A round table leg and the flat end of its brace share one horizontal bolt, and something has to sit between them so that the brace lies flat and the paint isn't rubbed off.

Measure from the bolt's axis, and from the point of the tube nearest the brace. The leg is a 25 mm tube that leans 3.5° from square to the bolt. The brace's flat must stand upright, square to the bolt, 3 mm from that point. The flat is 18 mm wide and its hole is 9 mm from its end. The bolt has a 6.5 mm shoulder, and the holes in tube and brace are 6.8 mm.

Leg and brace swing together, so nothing turns here. The bolt isn't tightened on the stack; expect only light sideways pushes. Indoors. 80,000 a year, four to a table.

One face has to fit a leaning tube and the other a flat, which a plain washer can't do. I mould a 20 mm disc in PP, slightly wider than the 18 mm flat. One side is flat; the other is hollowed to the tube's 12.5 mm radius, with the hollow tilted by 3.5° so that the brace stands upright while the leg leans. At the bolt, the flat face lies 3 mm from the crown of the tube. The hollow also keeps the disc from turning on the leg.

The bore is 6.8 mm, like the holes beside it. Towards two sides the disc grows to about 8 mm, so a ring 1.5 mm deep is cored out of the flat face to take plastic out of the thick part. The mould parts at that flat face, and the rim has 1° of draft.

CAD program (CadQuery, mm):

```python
"""Leg spacer. Origin: on the bolt's axis, in the flat face that meets the brace.

z points to the leg, whose crown lies at z = 3; x runs down the leg, towards the disc's thinner edge.
"""

import cadquery as cq

DRAFT = 1
SMALL_PIN = 6.5
SMALL_HOLE = SMALL_PIN + 0.3
TUBE_D = 25
SPACER_D, SPACER_T = 20, 3
LEG_SPLAY = 3.5
bore = SMALL_HOLE
tilt = LEG_SPLAY

axis_z = SPACER_T + TUBE_D / 2
tube = (
    cq.Workplane("YZ", origin=(0, 0, axis_z))
    .circle(TUBE_D / 2)
    .extrude(SPACER_D, both=True)
    .rotate((0, 0, axis_z), (0, 1, axis_z), tilt)
)

# cored ring
ring = (
    cq.Workplane("XY")
    .circle(SPACER_D / 2 - 2)
    .circle(bore / 2 + 2)
    .extrude(SPACER_T / 2)
)

hole = cq.Workplane("XY").circle(bore / 2).extrude(TUBE_D)

washer = (
    cq.Workplane("XY")
    .circle(SPACER_D / 2)
    .extrude(TUBE_D / 2, taper=DRAFT)
    .cut(tube)
    .cut(ring)
    .cut(hole)
)

result = washer
```
